- Holds an optical sensor that checks for a pipette tip. Datum: middle of its foot on the deck; x toward the deck's middle, y rear, z up, mm.
- Sensor: 20 x 18 x 10, lying flat with its underside at z 84, looking toward +x.
- Its lead drops inside and leaves to the rear near z 19.
- M3 screws come up through the deck at (0, ±8).
- A cap, 29 square outside and 24 inside, sits from z 64 upward. Its tongue, 2.5 thick and 11.7 long, hangs down the outer (-x) face and takes two M3 screws at y ±8, z 56.5.
- A rising hood passes on the outer side and behind: stay within 16 of the datum there.
- No load but handling; splashes. 60 a year.

The sensor needs a pocket at the top and a lead passage that turns to the rear. Milling that from a block takes several set-ups; a powder print in PA12 gives it in one piece, and 60 a year don't pay for a mould.

The body is 29 square, flush with the cap and 1.5 inside the limit on both tight sides. Above z 64 it narrows to a core of 23.5, which fits the cap with 0.25 a side. The core ends at 90, so the sensor sits 6 deep and the cap keeps it there.

A passage 8 across runs down from the pocket and opens to the rear between z 14 and 36, wide enough to feed the lead through.

Screws cut into nylon wear out when a cap is removed often, so all four holes are 4 mm, for heat-set M3 inserts. A rebate 2.5 deep takes the tongue flush.

CAD program (CadQuery, mm):

```python
"""Sensor tower."""

import cadquery as cq

TOWER = (29, 29)
TOWER_H = 64
TOWER_SCREWS = 16
UP = (True, True, False)
SIDES = (-1, 1)

TIP_SENSOR, TIP_SENSOR_Z, TOWER_WALL, TOWER_LAP, TOWER_SCREW_Z, TOWER_LEAD_Z = (20, 18, 10), 84, 2.5, 12, 56.5, 26
INSERT_D = 4

core = TOWER[0] - 2 * TOWER_WALL - 0.5
tower = cq.Workplane("XY").box(*TOWER, TOWER_H, centered=UP).edges("|Z").fillet(1.5)

# rebate for the cap's tongue
rebate = cq.Workplane("XY", origin=(-TOWER[0] / 2, 0, TOWER_H - TOWER_LAP)).box(
    TOWER_WALL, TOWER[1], TOWER_LAP, centered=(False, True, False)
)
tower = tower.cut(rebate).union(cq.Workplane("XY").box(core, core, TIP_SENSOR_Z + 6, centered=UP))

# the sensor's pocket
pocket = cq.Workplane("XY", origin=(2, 0, TIP_SENSOR_Z)).box(
    TIP_SENSOR[0] + 0.4, TIP_SENSOR[1] + 0.5, TIP_SENSOR[2], centered=UP
)
tower = tower.cut(pocket)

# its lead's way
lead = cq.Workplane("XY", origin=(3, 0, TOWER_LEAD_Z - 12))
tower = tower.cut(lead.circle(4).extrude(TIP_SENSOR_Z))
tower = tower.cut(lead.box(8, TOWER[1], 22, centered=(True, False, False)))

foot_holes = (
    cq.Workplane("XY")
    .pushPoints([(0, s * TOWER_SCREWS / 2) for s in SIDES])
    .circle(INSERT_D / 2)
    .extrude(12)
)
cap_holes = (
    cq.Workplane("YZ", origin=(TOWER_WALL - TOWER[0] / 2, 0, TOWER_SCREW_Z))
    .pushPoints([(s * TOWER_SCREWS / 2, 0) for s in SIDES])
    .circle(INSERT_D / 2)
    .extrude(8.5)
)

result = tower.cut(foot_holes).cut(cap_holes)
```
